Left plate of a crank drive. Datum: crank axis; mm ahead (−) or behind (+), then height.

- Bearing 6006 (55 × 13), held endways. It reaches 10 into the plate from the inner face, which is 12 from the drive's middle.
- Load: 6 kN on this bearing in a stall.
- Outside: a 4.75 kg gear motor on four M6 screws, on a 104 circle centred at +18, 0.
- Inside: a front block with M6 at −68, ±35 and 6 mm dowels at −71, ±25.5; a rear spacer with M6 at +48, 0.
- Below: a floor at −47, with M5 from underneath at −55 and +32.
- Above: a carrying bracket at height 45.8, with M4 at −34, −6 and +22.
- A 40 mm spring pack moves between −33 and −66, centred on the drive's middle. Its axis rises and falls between heights 0 and +7.5.
- A switch plate: M3 at −36.5, heights 28.9 and −21.1. An 8 mm cable bush at −48, +37.
- 1,500 a year.

The plate joins bearing, motor, floor and handle bracket, so one thick piece is simpler than a fabrication. It is 12 mm S235, cut to outline by laser, then milled and blackened. The bearing sets the thickness: a seat 10 mm deep and a 2 mm lip behind it. The pressure is 6,000 / (55 × 10) = 11 N/mm², so mild steel is enough.

The seat is 54.98 mm, a press fit that holds the ring endways against the lip.

The spring pack reaches 20 mm from the drive's middle, 8 mm into the plate. A pocket 9 mm deep clears it by 1 mm and leaves a 3 mm floor, which keeps the switch's side closed.

The rear edge runs out to 63 mm, about 8 mm beyond the rear motor screws. On top, a pad milled 0.8 mm proud gives the bracket a true seat.

The model, in build123d:

```python
"""Motor plate."""

import math
from build123d import *

CASE_H = 100
FOOT_H = 10
CASE_TOP = FOOT_H + CASE_H
CHASSIS_T = 2
COVER_T = 1.2
FLOOR = FOOT_H + CHASSIS_T
HANDLE_AT = (-43.5, 87)
BRACKET_T = 4
BRACKET_EDGE = 9
BRACKET_PITCH = 28
BRACKET_THREAD = 10
BUSH_PLAY = 0.1
PRESS = 0.02
CRANK_Y = 93
CRANK_Z = 59
FRAME_T, FRAME_GAP = 12, 24
FRAME_HALF = FRAME_GAP / 2 + FRAME_T
FRAME_FRONT, FRAME_TOP, FRAME_BOTTOM = -77, 45, FLOOR - CRANK_Z
NOSE_SCREWS = [(-68, -35), (-68, 35)]
NOSE_DOWELS = [(-71, -25.5), (-71, 25.5)]
PILLAR_AT = (48, 0)
PACK_WINDOW, PACK_POCKET = [(-68, -17.5, 4.5), (-33.5, -17.5, 4.5), (-28.5, 25, 4.5), (-65.5, 25, 4.5)], 9  # the spring pack's room: outline and depth
WIRE_PASS_AT = (-48, 37)
WIRE_PASS_D = 8 + BUSH_PLAY
DOWEL_D = 6
FRAME_FEET = (-55, 32)
FOOT_THREAD = 12
BEARING_D = 55
BEARING_W = 13
BEARING_IN = 9
JOURNAL_END = BEARING_IN + BEARING_W
SEAT_DEPTH, SEAT_LIP_D, SEAT_LEAD = JOURNAL_END - FRAME_GAP / 2, 49, 0.6
FIXED_SEAT = (BEARING_D - PRESS, SEAT_DEPTH)
CAM_R = 20
MOTOR_SQUARE = 90
MOTOR_OFFSET = 18
MOTOR_CIRCLE = 104
SWITCH_PLATE_PITCH = 50
SWITCH_PLATE_DROP = 2.5
HOME_SWITCH = dict(case=(19.8, 10.2, 6.4), below=2.9, pitch=9.5, hole=2.35, hinge=(-8.6, 7.6), reach=16, wide=3.6, slope=11.5, roller=(4.8, 3.4), tabs=(-8, 0.8, 8), tab=(0.5, 6.4, 3.2))
PITCH = {1.6: 0.35, 2: 0.4, 3: 0.5, 4: 0.7, 5: 0.8, 6: 1, 8: 1.25}
DOWN = (Align.CENTER, Align.CENTER, Align.MAX)


def plus(a, b):
    return (a[0] + b[0], a[1] + b[1])


def minus(a, b):
    return (a[0] - b[0], a[1] - b[1])


def turned(point, angle):
    c, s = math.cos(math.radians(angle)), math.sin(math.radians(angle))
    return (point[0] * c - point[1] * s, point[0] * s + point[1] * c)


BRACKET_SCREWS = [(FRAME_T / 2 - FRAME_HALF - HANDLE_AT[0], k * BRACKET_PITCH) for k in (-1, 0, 1)]  # from the handle's middle
BRACKET_SEAT = [(HANDLE_AT[1] + y - CRANK_Y, CASE_TOP - COVER_T - BRACKET_T - CRANK_Z) for _, y in BRACKET_SCREWS]  # the same on the motor plate
MOTOR_BOLTS = [plus((MOTOR_OFFSET, 0), turned((MOTOR_CIRCLE / 2, 0), 45 + 90 * k)) for k in range(4)]
HOME_ROLLER = plus(HOME_SWITCH["hinge"], turned((HOME_SWITCH["reach"], HOME_SWITCH["roller"][1]), HOME_SWITCH["slope"]))
HOME_SWITCH_AT = minus((-CAM_R - HOME_SWITCH["roller"][0] / 2, 0), turned(HOME_ROLLER, -90))
SWITCH_PLATE_SCREWS = [plus(HOME_SWITCH_AT, (0, side * SWITCH_PLATE_PITCH / 2 - SWITCH_PLATE_DROP)) for side in (-1, 1)]


def outline(points):
    """A polygon of (x, y) or (x, y, corner radius)."""
    with BuildSketch() as shape:
        Polygon(*[p[:2] for p in points], align=None)
        for p in points:
            if len(p) > 2:
                fillet(shape.vertices().sort_by_distance((p[0], p[1], 0))[0], p[2])
    return shape.sketch


def tapped_hole(d, depth):
    """A blind thread that goes down from z = 0, with its core hole drilled two pitches deeper."""
    with BuildPart() as hole:
        Cylinder(d / 2, depth, align=DOWN)
        Cylinder((d - PITCH[d]) / 2, depth + 2 * PITCH[d], align=DOWN)
    return hole.part


def bearing_seat(d, depth):
    """A bore that goes down from z = 0, with its lead-in."""
    with BuildPart() as seat:
        Cylinder(d / 2, depth, align=DOWN)
        Cone(d / 2, d / 2 + SEAT_LEAD, SEAT_LEAD, align=DOWN)
    return seat.part


def frame_plate(edge, seat, inner_side):
    """A frame plate about its middle plane, with the 6006 housing seat open to its inner side (1 or -1)."""
    with BuildPart() as plate:
        with BuildSketch():
            add(outline(edge))
            Circle(SEAT_LIP_D / 2, mode=Mode.SUBTRACT)
            with Locations(*NOSE_DOWELS):
                Circle(DOWEL_D / 2, mode=Mode.SUBTRACT)
        extrude(amount=FRAME_T / 2, both=True)
        with Locations(Plane((0, 0, inner_side * FRAME_T / 2), z_dir=(0, 0, inner_side))):
            add(bearing_seat(*seat), mode=Mode.SUBTRACT)
        with Locations(*[Location((y, FRAME_BOTTOM, 0), (90, 0, 0)) for y in FRAME_FEET]):
            add(tapped_hole(5, FOOT_THREAD), mode=Mode.SUBTRACT)
    return plate.part


back = MOTOR_OFFSET + MOTOR_SQUARE / 2
rear, fore = plus(BRACKET_SEAT[-1], (BRACKET_EDGE, 0)), minus(BRACKET_SEAT[0], (BRACKET_EDGE, 0))
pad = [(rear[0] + BRACKET_T, FRAME_TOP), rear, fore, (fore[0] - BRACKET_T, FRAME_TOP)]  # milled for the handle bracket
with BuildPart() as plate:
    add(frame_plate([(FRAME_FRONT, FRAME_BOTTOM, 2), (back, FRAME_BOTTOM, 2), (back, FRAME_TOP, 4), *pad, (FRAME_FRONT, FRAME_TOP, 2)], FIXED_SEAT, 1))
    with Locations(*[Location((*p, 0), (-90, 0, 0)) for p in BRACKET_SEAT]):
        add(tapped_hole(4, BRACKET_THREAD), mode=Mode.SUBTRACT)
    for places, d in (([*NOSE_SCREWS, PILLAR_AT, *MOTOR_BOLTS], 6), (SWITCH_PLATE_SCREWS, 3), ([WIRE_PASS_AT], WIRE_PASS_D)):
        with Locations(*places):
            Hole(d / 2)
    extrude(Plane.XY.offset(FRAME_T / 2) * outline(PACK_WINDOW), -PACK_POCKET, mode=Mode.SUBTRACT)

result = plate.part
```
